Design the right aileron of a 3 m survey drone. Stations are from the aircraft's centre; the rest is from the hinge axis, in mm.

The bay runs from 680 to 1270. Behind the axis the wing's outline is 62 long at the inner end and 38 at the outer; its depth at the axis falls from 20 to 13.5. A spar's face stands 11 ahead of the axis.

Three wing lugs, each 3 thick with a radius of 4, begin at stations 740, 975 and 1200. A 2 mm wire is pushed in from inboard and ends at 1209. In the cold it can creep 2.5 further.

The servo sits inside the wing, behind a cover in the lower skin, 60 ahead, at station 818. Its 20 long arm reaches out below and should turn the aileron one to one, 20 degrees each way, through a rod with an M2 ball joint on the outboard side. At stall it gives 1.0 Nm. It must still move at -30 °C. 60 a year.

A long hollow surface with pockets, a horn and a wire bore would be several pieces in most other processes. I sinter it whole in PA12, standing on its end, with a 0.9 mm wall.

The nose is round about the hinge, so the gap to the wing stays constant as it turns. It clears the spar by 0.85 mm at the deep end. The surface is 586 mm long, 2 mm short at each end.

From 20 to -30 °C nylon shrinks about 235 x 50 x 0.0001 = 1.2 mm between lugs. The middle pocket therefore locates the surface with 0.3 mm a side, and the outer two have 1.6 mm.

Solid blocks beside each lug carry the wire in a 2.2 mm bore. Funnels lead it from block to block, and the blind end leaves 3 mm free beyond the wire's tip.

The horn's eye is 20 mm below the axis, equal to the servo's arm, and takes 1.0 / 0.02 = 50 N. A pocket holds the M2 nut. A 4.2 mm hole in each end lets the powder out.

The model, in CadQuery:

```python
"""Aileron right.

x is the station. y runs aft from the wing root's leading edge, and z up from the wing's chord plane:
the hinge axis lies at y = 220, and falls from z = 6.1 at the bay's inner end to 3.9 at its outer end.
"""

import math
import cadquery as cq

BOND = 0.1  # glue line, and half of each open seam
SEAM = 0.09  # half of a glued seam between formed shells
SIDES = (1, -1)
CHORD = 283
JOINT_X = 574
TIP_X = 1494
LE_SWEEP, LE_CURVE, TE_CURVE = 46, 82, 43  # how far the outer panel's edges close in toward the tip
WING_THICK, WING_CAMBER = 0.14, 0.036  # four-digit section
SKIN = 1.1
FLAP_WALL = 0.9
LUG_T = 3
HINGE_BORE = 2.2
HINGE_FUNNEL = (7, 3.5)
WIRE_FLOAT, WIRE_FLOOR = 3, 2  # free beyond a wire's tip, since the plastic shrinks along it in the cold; the blind hole's floor
KNUCKLE, LUG_PLAY = 9, (1.6, 0.3, 1.6)  # half a knuckle's length; the middle lug alone locates a surface
BUSH_LUG_R = 4
LINK_SPAN = 60
ARM_R = 20
ARM_T = 2.5
HORN_T, NUT_POCKET, NUT_POCKET_FLATS = 4.3, 1.6, 4.1
SERVO_T = 10

ENDS = (680, 1270)
HINGE_Y = 220
LUGS = (740, 975, 1200)
HORN_X = 818
PAD_Z, PAD_TILT = -5.6, 3
GAP = 2  # at each end
WIRE_TO = LUGS[-1] + KNUCKLE  # the wire's tip lies in a blind hole in the last knuckle


def slab(x, y, z):
    """A block between two values on each axis."""
    size = [b - a for a, b in (x, y, z)]
    return cq.Workplane().box(*size, centered=False).translate((x[0], y[0], z[0]))


def rod(d, start, end):
    """A cylinder from one point to another."""
    way = end - start
    return cq.Solid.makeCylinder(d / 2, way.Length, start, way)


def funnel(wide, narrow, start, end):
    """A lead-in from one point to another."""
    way = end - start
    return cq.Solid.makeCone(wide / 2, narrow / 2, way.Length, start, way)


def curve(points):
    return cq.Edge.makeSpline([cq.Vector(*p) for p in points], parameters=list(range(len(points))))


def steps(a, b, count):
    return [a + (b - a) * k / count for k in range(count + 1)]


class Foil:
    """A four-digit aerofoil with a blunt trailing edge, in (y, z)."""

    def __init__(self, le, te, thick, camber, edge):
        self.le, self.te = le, te
        self.thick, self.camber, self.edge = thick, camber, edge

    def height(self, y, side=1):
        chord = self.te - self.le
        s = (y - self.le) / chord
        half = 5 * self.thick * chord * (0.2969 * math.sqrt(s) - 0.126 * s - 0.3516 * s ** 2 + 0.2843 * s ** 3 - 0.1036 * s ** 4) + self.edge * s
        arch = self.camber * chord * (1 - ((s - 0.4) / (0.4 if s < 0.4 else 0.6)) ** 2)
        return arch + side * half

    def middle(self, y):
        return (self.height(y) + self.height(y, -1)) / 2

    def depth(self, y):
        return self.height(y) - self.height(y, -1)


def wing_foil(x):
    s = max(x - JOINT_X, 0) / (TIP_X - JOINT_X)
    return Foil(LE_SWEEP * s + LE_CURVE * s ** 5.5, CHORD - TE_CURVE * s * s, WING_THICK, WING_CAMBER, SKIN + SEAM)


def pivot(x):
    a, b = (wing_foil(end).middle(HINGE_Y) for end in ENDS)
    return cq.Vector(x, HINGE_Y, a + (b - a) * (x - ENDS[0]) / (ENDS[1] - ENDS[0]))


def flap_section(x, wall=0):
    foil, hinge = wing_foil(x), pivot(x)
    r = foil.depth(HINGE_Y) / 2 - wall
    end = foil.te - (10 if wall else 0)
    top, bottom = (
        [(x, HINGE_Y, hinge.z + side * r), *((x, y, foil.height(y, side) - side * wall) for y in steps(HINGE_Y, end, 3)[1:])]
        for side in SIDES
    )
    nose = cq.Edge.makeThreePointArc(cq.Vector(*bottom[0]), cq.Vector(x, HINGE_Y - r, hinge.z), cq.Vector(*top[0]))
    rear = cq.Edge.makeLine(cq.Vector(*top[-1]), cq.Vector(*bottom[-1]))
    return cq.Wire.assembleEdges([nose, curve(top), rear, curve(bottom[::-1])])


def control_surface():
    """Hollow, with a round nose about the hinge wire, a knuckle at each lug, and the horn; a funnel leads the wire into each block."""
    inner, outer = ENDS[0] + GAP, ENDS[1] - GAP
    blocks = [(inner, inner + 5.5), (HORN_X - 5, HORN_X + 5), *((x + LUG_T / 2 - KNUCKLE, x + LUG_T / 2 + KNUCKLE + 1) for x in LUGS),
              (WIRE_TO, WIRE_TO + WIRE_FLOAT + WIRE_FLOOR)]

    room = cq.Workplane(obj=cq.Solid.makeLoft([flap_section(x, FLAP_WALL) for x in steps(inner + 1.5, outer - 1.5, 6)]))
    for block in blocks:
        room = room.cut(slab(block, (HINGE_Y - 20, HINGE_Y + 7), (-20, 30)))

    surface = cq.Workplane(obj=cq.Solid.makeLoft([flap_section(x) for x in steps(inner, outer, 6)]))

    tilt = math.radians(PAD_TILT)
    root = pivot(HORN_X)
    eye = root + cq.Vector(0, math.sin(tilt), -math.cos(tilt)) * ARM_R
    face = HORN_X + ARM_T / 2
    horn = (
        cq.Workplane("YZ", origin=(face, 0, 0))
        .polyline([(eye.y - 3.2, eye.z), (eye.y + 3, eye.z - 1), (HINGE_Y + 18, root.z - 2), (HINGE_Y - 2, root.z - 2)])
        .close()
        .extrude(-HORN_T)
        .moveTo(eye.y, eye.z)
        .circle(3.3)
        .extrude(-HORN_T)
        .moveTo(eye.y, eye.z)
        .circle(1.1)
        .cutBlind(-HORN_T)
    )

    # holds the link's nut
    servo = cq.Vector(HORN_X, HINGE_Y - LINK_SPAN, PAD_Z) + cq.Vector(0, -math.sin(tilt), math.cos(tilt)) * (SERVO_T / 2)
    link = root - servo
    pocket = (
        cq.Workplane(cq.Plane(origin=(face - HORN_T, eye.y, eye.z), xDir=(0, link.y, link.z), normal=(1, 0, 0)))
        .circle(3.3)
        .polygon(6, NUT_POCKET_FLATS / math.cos(math.pi / 6))
        .extrude(-NUT_POCKET)
    )
    surface = surface.union(horn).union(pocket).cut(room)

    for x, play in zip(LUGS, LUG_PLAY):
        surface = surface.cut(slab((x - play, x + LUG_T + play), (HINGE_Y - 20, HINGE_Y + BUSH_LUG_R + 1), (-20, 30)))
    surface = surface.cut(rod(HINGE_BORE, pivot(inner - 1), pivot(WIRE_TO + WIRE_FLOAT)))
    for x, _ in blocks:
        if x < WIRE_TO:
            surface = surface.cut(funnel(HINGE_FUNNEL[0], HINGE_BORE - BOND, pivot(x - BOND), pivot(x + HINGE_FUNNEL[1])))
    for x in (inner, outer):  # powder holes
        y = HINGE_Y + 10
        z = wing_foil(x).middle(y)
        surface = surface.cut(rod(4.2, cq.Vector(x - 2, y, z), cq.Vector(x + 2, y, z)))
    return surface


result = control_surface()
```
